A bracket on a robot's turret carries the plastic holder from which nine cables, a bundle 21 mm thick, loop across to the moving arm. It stands on a milled seat with two M6 threads 22 mm apart. Taking the left thread as datum, the seat reaches 11 mm to the left, 33 mm to the right and 8 mm outward. The holder's underside, 60 mm wide and 35 mm deep, must lie 37 mm above the seat; its two M6 inserts open downward, 65 and 29 mm to the left and 15 mm outward, which is 22 mm in from the underside's outer edge. The loop tugs at the holder with every stroke, in a dusty hall. Holder and bracket are joined before they go onto the turret. Quantity: 300 a year.

The holder stands higher than its seat and well to the left, so the bracket is C-shaped: an upright web, with a foot and a shelf both folded inward from it. One 4 mm blank of S235 gives all three, laser cut and bent, with inside radii of 4 mm. There is no weld to distort it.

The foot is 74 mm wide and 47 mm deep and takes the two seat screws. The shelf is as wide as the holder, 60 mm, and hangs past the web's left edge. It is joined over 24 mm, and a 4 mm slot parts its bend from the rest of the web, so that the sheet doesn't tear there.

The right-hand holder screw lies straight above the foot. An 11 mm hole in the foot lets the screw and its driver through. Powder coating protects the steel.

CAD program (CadQuery, mm):

```python
"""Conduit bracket. x runs to the right, y inward and z up; the left seat thread, the brief's datum, is at x = -14, y = -138, and the seat at z = 373."""

import cadquery as cq

CLEAR = {3: 3.4, 4: 4.5, 5: 5.5, 6: 6.6, 8: 9, 10: 11, 12: 13.5}


def block(x0, x1, y0, y1, z0, z1):
    return cq.Workplane("XY", origin=(x0, y0, z0)).box(x1 - x0, y1 - y0, z1 - z0, centered=False)


CLAMP_Y, CLAMP_SEAT_Z, CLAMP_BOLTS = -175, 373, [(-14, -138), (8, -138)]
BRACKET_T, BRACKET_X, BRACKET_TOP, FOOT_END = 4, (-55, 19), 420, -128
HOLDER_X = -61
HOLDER_Z = 410
HOLDER_SIZE = (60, 35)
HOLDER_BOLTS = [(HOLDER_X + u, CLAMP_Y + 22) for u in (-18, 18)]
ACCESS_D = 11  # the holder's right-hand screw and its driver pass through the foot

t, (x0, x1), shelf = BRACKET_T, BRACKET_X, HOLDER_X + HOLDER_SIZE[0] / 2

# foot, back and top lip, bent from one sheet
channel = (
    cq.Workplane("YZ", origin=(x0, 0, 0))
    .moveTo(FOOT_END, CLAMP_SEAT_Z)
    .lineTo(CLAMP_Y + 2 * t, CLAMP_SEAT_Z)
    .tangentArcPoint((-2 * t, 2 * t))
    .lineTo(CLAMP_Y, HOLDER_Z - 2 * t)
    .tangentArcPoint((2 * t, 2 * t))
    .lineTo(CLAMP_Y + 3 * t, HOLDER_Z)
    .lineTo(CLAMP_Y + 3 * t, HOLDER_Z - t)
    .lineTo(CLAMP_Y + 2 * t, HOLDER_Z - t)
    .tangentArcPoint((-t, -t))
    .lineTo(CLAMP_Y + t, CLAMP_SEAT_Z + 2 * t)
    .tangentArcPoint((t, -t))
    .lineTo(FOOT_END, CLAMP_SEAT_Z + t)
    .close()
    .extrude(x1 - x0)
)

# the lip stops at the shelf's right end; beyond it the back runs straight up
part = (
    channel
    .cut(block(shelf, x1, -200, 0, HOLDER_Z - 3 * t, 500))
    .union(block(shelf + t, x1, CLAMP_Y, CLAMP_Y + t, HOLDER_Z - 3 * t, BRACKET_TOP))
    .union(block(shelf - HOLDER_SIZE[0], shelf, CLAMP_Y + 3 * t, CLAMP_Y + HOLDER_SIZE[1], HOLDER_Z - t, HOLDER_Z))
)

# screw holes in the foot and the shelf
for z, d, holes in (
    (CLAMP_SEAT_Z, CLEAR[6], CLAMP_BOLTS),
    (HOLDER_Z - t, CLEAR[6], HOLDER_BOLTS),
    (CLAMP_SEAT_Z, ACCESS_D, HOLDER_BOLTS[1:]),
):
    part = part.cut(
        cq.Workplane("XY", origin=(0, 0, z - 1)).pushPoints(holes).circle(d / 2).extrude(t + 2)
    )

result = part
```
